Your plate joins a robot's wrist to a force sensor. Zero is the wrist's front face, z toward the sensor; angles are from x.

Wrist side: a disc 60 mm across, whose rim you may use for centring over 3 mm. It has M4 threads on a 50 mm circle at 0, 90, 180 and 270°, and a 3 mm diamond pin at 45° on the same circle, standing out 4 mm. The pin is 2.97 mm over its lands and relieved along the radius.

Sensor side: its rear face is at z = 8. It is 76 mm across, with a 20 mm centring bore 3 mm deep. Six M3 screws come through it on a 63 mm circle, the first at 15°, and reach 4 mm past its face. It has a hole for a 3 mm pin at 225° on that circle.

The plate carries 40 N and 7 N m. The sensor must go back in the same place after service. The plate must not flex enough to disturb the reading. 60 a year.

Both neighbours are centred on round features, so this is a lathe part: aluminium 6061-T6 bar, turned in two chuckings, with all holes then milled in one set-up.

The plate is 72 mm across and 8 mm thick between the two faces. A 3 mm skirt fits over the 60 mm disc. On the other side a spigot, 20 mm across and 2 mm high, enters the sensor.

The M4 heads must lie below the sensor's face. They sit in 8 mm counterbores 4.4 mm deep, which leaves 3.6 mm of metal under a 4 mm head. Six M3 threads, 5 mm deep, take the sensor's screws. At their circle the skirt adds metal behind them.

Centring alone would let the sensor go back turned. A reamed 3.02 mm hole takes the wrist's pin, and a tighter hole, 2.98 mm and 4 mm deep, holds a pressed pin for the sensor at 225°. That is a diamond pin too, relieved along the radius: a round one would fight the spigot as soon as a hole's distance from the middle was some 0.025 mm out.

The part in build123d (millimetres):

```python
"""Sensor back plate. The wrist's front face, zero in the brief, lies at z = 7 here, and the sensor's rear face at z = 15."""

import math
from typing import NamedTuple
from build123d import *

CENTRE = [(0, 0)]
PITCH = {2: 0.4, 2.5: 0.45, 3: 0.5, 4: 0.7, 5: 0.8, 6: 1, 8: 1.25, 10: 1.5, 12: 1.75, 16: 2}
CLEARANCE = {2: 2.4, 2.5: 2.9, 3: 3.4, 4: 4.5, 5: 5.5, 6: 6.6, 8: 9, 10: 11}
FIT = 0.03  # a spigot is this much under its bore
TIGHT = 0.02  # a pressed seat is this much over its bore
SLIP = 0.02  # a hole that a pin slips into is this much over the pin's nominal size
LEAD_IN = 0.5
CLOCK_PIN, CLOCK_DEPTH = 3, 4  # size of the pins that clock wrist, plate and sensor, and how deep each is pressed in


class Holes(NamedTuple):
    """Like holes in one face. The face looks along axis and lies at that coordinate; spots are the two other coordinates."""
    axis: str
    at: float
    spots: list
    d: float
    depth: float
    kind: str = "drill"  # drill, tap, ream, seat (bored to H7) or sunk (flat-bottomed)
    through: bool = False


def clear(axis, at, spots, thread, depth):
    return Holes(axis, at, spots, CLEARANCE[thread], depth, "drill", True)


def tapped(axis, at, spots, thread, depth, through=False):
    return Holes(axis, at, spots, thread, depth, "tap", through)


def reamed(axis, at, spots, d, depth, through=False):
    return Holes(axis, at, spots, d, depth, "ream", through)


def seat(axis, at, spots, d, depth, through=False):
    return Holes(axis, at, spots, d, depth, "seat", through)


def sunk(axis, at, spots, d, depth, through=False):
    return Holes(axis, at, spots, d, depth, "sunk", through)


def pin_seat(axis, at, spots):
    """A clocking dowel is pressed into this."""
    return reamed(axis, at, spots, CLOCK_PIN - TIGHT, CLOCK_DEPTH)


def polar(circle, angles, centre=(0, 0)):
    return [(centre[0] + circle / 2 * math.cos(math.radians(a)), centre[1] + circle / 2 * math.sin(math.radians(a))) for a in angles]


def ring(circle, count, start=0, centre=(0, 0)):
    return polar(circle, [start + 360 * k / count for k in range(count)], centre)


ADAPTER_D = 60
ADAPTER_THICK = 7
ADAPTER_SPOTS = ring(50, 4)
ADAPTER_PIN = polar(50, [45])
SENSOR_RIM_PIN = polar(63, [225])
SENSOR_PLATE_D = 72
SENSOR_FROM = 15
SENSOR_PILOT = 20
SENSOR_RIM_SPOTS = ring(63, 6, 15)
BACK_PLATE_HOLES = [sunk("+Z", SENSOR_FROM, ADAPTER_SPOTS, 8, 4.4), clear("+Z", SENSOR_FROM - 4.4, ADAPTER_SPOTS, 4, 3.6), tapped("+Z", SENSOR_FROM, SENSOR_RIM_SPOTS, 3, 5),
                    reamed("+Z", SENSOR_FROM, ADAPTER_PIN, CLOCK_PIN + SLIP, SENSOR_FROM - ADAPTER_THICK, True), pin_seat("+Z", SENSOR_FROM, SENSOR_RIM_PIN)]
PLANES = {"X": Plane.YZ, "Y": Plane.XZ, "Z": Plane.XY}
CUT = Mode.SUBTRACT


def way(axis):
    """The unit vector of "+X", "-Y" and so on."""
    return Vector(*[(axis[-1] == a) * (-1 if axis[0] == "-" else 1) for a in "XYZ"])


def point(axis, at, spot):
    """The point at a spot of the face that lies square to an axis."""
    return PLANES[axis[-1]].from_local_coords(tuple(spot)) + way(axis[-1]) * at


def on(axis, at, spot=(0, 0)):
    """The place on a face, with z looking out of it."""
    return Location(Plane(point(axis, at, spot), PLANES[axis[-1]].x_dir, way(axis)))


def outline(corners):
    """A polygon whose corners (u, v, radius) may be rounded."""
    with BuildSketch() as shape:
        turn = sum(a[0] * b[1] - a[1] * b[0] for a, b in zip(corners, [*corners[1:], corners[0]]))
        Polygon(*[c[:2] for c in corners[::1 if turn > 0 else -1]], align=None)
        for u, v, radius in (c for c in corners if len(c) > 2):
            fillet(shape.vertices().sort_by_distance((u, v, 0))[0], radius)
    return shape.sketch


def turned(profile, plane=Plane.XY):
    """A profile of (radius, height) corners revolved about the plane's normal."""
    with BuildPart() as solid:
        with BuildSketch(Plane(plane.origin, plane.x_dir, -plane.y_dir)):
            add(outline(profile))
        revolve(axis=Axis(plane.origin, plane.z_dir))
    return solid.part


def drilled_depth(holes):
    """How far the drill's full size goes: past the tap or the reamer."""
    return holes.depth + (0 if holes.through else 2 * PITCH[holes.d] if holes.kind == "tap" else 1 if holes.kind == "ream" else 0)


def drill_size(holes):
    return round({"tap": holes.d - PITCH.get(holes.d, 0) + 0.001, "ream": holes.d - (0.2 if holes.d < 13 else 0.5)}.get(holes.kind, holes.d), 1)


def bores(table):
    """The solids that a table of holes takes away."""
    tools = []
    for holes in table:
        r, deep = holes.d / 2, drilled_depth(holes)
        mouth = [(r + LEAD_IN, 0), (r, -LEAD_IN)] if holes.kind == "seat" else [(r, 0)]
        tip = [(drill_size(holes) / 2, -holes.depth), (drill_size(holes) / 2, -deep)] if deep > holes.depth else []
        tool = turned([(0, 0), *mouth, (r, -holes.depth), *tip, (0, -deep)]).solid()
        tools += [on(holes.axis, holes.at, spot) * tool for spot in holes.spots]
    return tools


def lathed(outside, inside):
    return turned(outside + (inside[::-1] or [(0, outside[-1][1]), (0, outside[0][1])]))


def plate_profile(d, start, end):
    return [(d / 2 - LEAD_IN, end), (d / 2, end - LEAD_IN), (d / 2, start + LEAD_IN), (d / 2 - LEAD_IN, start)]


def spigot(d, start, end):
    """A pilot that goes on from a face at start, with its lead-in."""
    r, back = (d - FIT) / 2, math.copysign(LEAD_IN, start - end)
    return [(r, start), (r, end + back), (r - LEAD_IN, end)]


BACK_PLATE_PROFILE = spigot(SENSOR_PILOT, SENSOR_FROM, SENSOR_FROM + 2)[::-1] + plate_profile(SENSOR_PLATE_D, ADAPTER_THICK - 3, SENSOR_FROM)
BACK_PLATE_SEAT = [seat("-Z", ADAPTER_THICK - 3, CENTRE, ADAPTER_D, 3)]
profile = BACK_PLATE_PROFILE
holes = BACK_PLATE_SEAT + BACK_PLATE_HOLES

with BuildPart() as piece:
    add(lathed(profile, []))
    if holes:
        add(bores(holes), mode=CUT)

result = piece.part
```
